In a welding jig, four upright 20 mm tubes stand on a 12 mm steel base plate. Each foot needs a side stop on the plate, so that every tube is put down in the same place.

Beside each tube the plate has an M6 thread, its centre 19 mm from the tube's axis. The stop has to touch the tube there. Positions of threads vary by a few tenths, and the jig is set against a sample part, so some adjustment is welcome.

Operators push the tubes against the stops with perhaps 100 N. Stops wear and are replaced at the customer's site. That makes 240 a year, plus spares.

A round stop needs no aligning, and can be turned to a fresh spot when it wears. The distance settles its diameter: 19 mm less the tube's 10 mm radius leaves 9 mm, so it is 18 mm across.

It is 6 mm high. This touches the tube close to the plate, where the foot stands, and leaves the weld area above free. The upper edge has a 1 mm chamfer, which leads the tube in.

One M6 cap screw holds it through a plain 6.6 mm hole. The play of 0.3 mm each way lets the fitter push the button against the sample and then tighten it. Friction under the screw holds far more than 100 N.

The buttons are turned and drilled from bright C45 bar, which wears more slowly than mild steel, and are blackened.

The part in CadQuery (millimetres):

```python
"""Locating button."""

import cadquery as cq

CLEAR = {3: 3.4, 4: 4.5, 5: 5.5, 6: 6.6, 8: 9, 10: 11, 12: 13.5}
BUTTON_D = 18

result = (
    cq.Workplane("XY")
    .circle(BUTTON_D / 2)
    .extrude(6)
    .faces(">Z")
    .edges()
    .chamfer(1)
    .faces(">Z")
    .workplane()
    .hole(CLEAR[6])
)
```
